A relay socket hooks one lip of a 35 ±0.3 mm rail; this part must snap over the other lip, hold it, and let go when a screwdriver draws it out 2.2 mm with under 15 N. Measured outward from the middle of the rail recess and up from the foot's underside, the rail's edge lies at 17.0 to 17.6 mm and its 1 mm lip at heights 3 to 4. The part slides in a slot 20.4 wide, on two side ledges 1.3 wide with tops at 0.9, under a central groove 4.4 wide and 5.1 high; the housing ends at 25.5. A fixed peg, 2 wide, hangs down to height 1 between 23.4 and 24.6. It stops the part inward and backs a spring of 3.2 outside diameter, 7.1 free length and 2.3 N/mm, with its axis at 3.35. Spring and part go in together from the rail's side; the peg comes down after them, with the upper half of the housing. 100,000 a year, dry cabinet.

The latch has to slide freely and survive a screwdriver, so it is injection moulded in acetal, which runs on the ledges without grease. The slide is 20 mm wide and 1.8 mm thick.

A jaw bears on the rail's edge and the nose reaches 1.2 mm past it, so the lip is overlapped by about that much whatever the rail's width. The nose's underside rises 2.2 mm over 2 mm, and this ramp pushes the latch back as the socket is pressed on. Drawn out 2.2 mm, the nose clears the widest rail by 0.3 mm.

The spring lies in a trough 5.35 mm long, which holds it compressed before fitting. A 2.2 mm slot lets the peg pass through and take over the spring's rear end. The peg does so only once the latch has moved out 0.25 mm, so on a rail under 34.85 mm the spring does not press the jaw, which has up to 0.15 mm of play; the lip stays overlapped by at least 1.05 mm. On a 35 mm rail the spring is pressed 1.9 mm and gives 4.4 N; fully drawn, 3.7 mm gives 8.5 N. The screwdriver eye, 4 × 1.6 mm, has a 2.2 mm bar outside it.

The model, in FreeCAD:

```python
"""Rail latch."""

import FreeCAD as App
import Part
from FreeCAD import Vector

PLAY = 0.2
SOCKET_L = 51
FOOT_H = 4
RIB = 1.2
PEG_W = 2
PEG_T = 1.2
PEG_Y = -24.6
RAIL_GAP = 35.4
RAIL_SLOT = 1.2
RAIL_Y, CATCH_Z = RAIL_GAP / 2, FOOT_H - RAIL_SLOT
LATCH_W, LATCH_Z, LATCH_TRAVEL = 20, 1, 2.2
SHOULDER_X, SHOULDER_Y, TONGUE_X, TONGUE_Y = 6.4, -27.2, 3.4, -29.3
STEM_W, STEM_Z, LATCH_EYE = 4, 4.9, 1.6
LEDGE_W = 1.2
JAW_T, JAW_PROUD, NOSE_L, NOSE_Z, NOSE_LAND = 0.9, 0.8, 2, 0.2, 0.4
LATCH_SPRING_D = 3.2
LATCH_SPRING_Z = 3.35
PEG_TAKE_UP = 0.25
JAW_BACK, NOSE_W = JAW_PROUD - JAW_T - RAIL_Y, LATCH_W - 2 * (LEDGE_W + PLAY)
LATCH_SPRING_L = JAW_BACK - PEG_Y - PEG_T


def symmetric(half):
    """An outline from its right half; a corner is x, y and perhaps a radius."""
    return half + [(-x, *rest) for x, *rest in reversed(half)]


def prism(corners, z, height):
    """A solid of the given height on an outline at level z."""
    points = [Vector(x, y, z) for x, y, *radius in corners]
    solid = Part.Face(Part.makePolygon(points + points[:1])).extrude(Vector(0, 0, height))
    for x, y, *radius in corners:
        if radius:
            middle = Vector(x, y, z + height / 2)
            edges = [e for e in solid.Edges if e.CenterOfMass.distanceToPoint(middle) < 1e-4]
            solid = solid.makeFillet(radius[0], edges)
    return solid


def block(width, y, length, z, height):
    """A box centred on the middle line, from y and z upwards."""
    return Part.makeBox(width, length, height, Vector(-width / 2, y, z))


heel, tip = -RAIL_Y - RIB, NOSE_L - RAIL_Y
plate = prism(symmetric([(TONGUE_X, TONGUE_Y, 1.5), (SHOULDER_X, SHOULDER_Y, 2),
                         (LATCH_W / 2, SHOULDER_Y, 1.5), (LATCH_W / 2, JAW_BACK)]),
              LATCH_Z, CATCH_Z - LATCH_Z)

# the nose rides over the rail's lip
profile = [Vector(-NOSE_W / 2, y, z) for y, z in (
    (heel, NOSE_Z), (-RAIL_Y, NOSE_Z), (tip, CATCH_Z - NOSE_LAND), (tip, CATCH_Z), (heel, CATCH_Z))]
nose = Part.Face(Part.makePolygon(profile + profile[:1])).extrude(Vector(NOSE_W, 0, 0))

# The spring is put in, already pressed, between the stem and the jaw that bears on the rail's edge
stems = [block(STEM_W, start, end - start, CATCH_Z, STEM_Z - CATCH_Z)
         for start, end in ((-SOCKET_L / 2, PEG_Y + PEG_T + PEG_TAKE_UP), (JAW_BACK, JAW_BACK + JAW_T))]
jaw = block(NOSE_W, JAW_BACK, JAW_T, CATCH_Z, RAIL_SLOT - PLAY)
latch = plate.multiFuse([nose, jaw] + stems).removeSplitter()

# Screwdriver eye
eye = prism(symmetric([(STEM_W / 2, -SOCKET_L / 2 - LATCH_EYE, 1.4), (STEM_W / 2, -SOCKET_L / 2)]), 0, CATCH_Z)
latch = latch.cut(eye)

# Trough for the spring, and the slot in which the peg runs
trough = block(LATCH_SPRING_D + PLAY, PEG_Y + PEG_T + PEG_TAKE_UP, LATCH_SPRING_L - PEG_TAKE_UP,
               LATCH_SPRING_Z - LATCH_SPRING_D / 2, STEM_Z)
slot = block(PEG_W + PLAY, PEG_Y, PEG_T + LATCH_TRAVEL + PLAY, 0, STEM_Z)
latch = latch.cut(trough).cut(slot)

result = latch.removeSplitter()
Part.show(result)
```
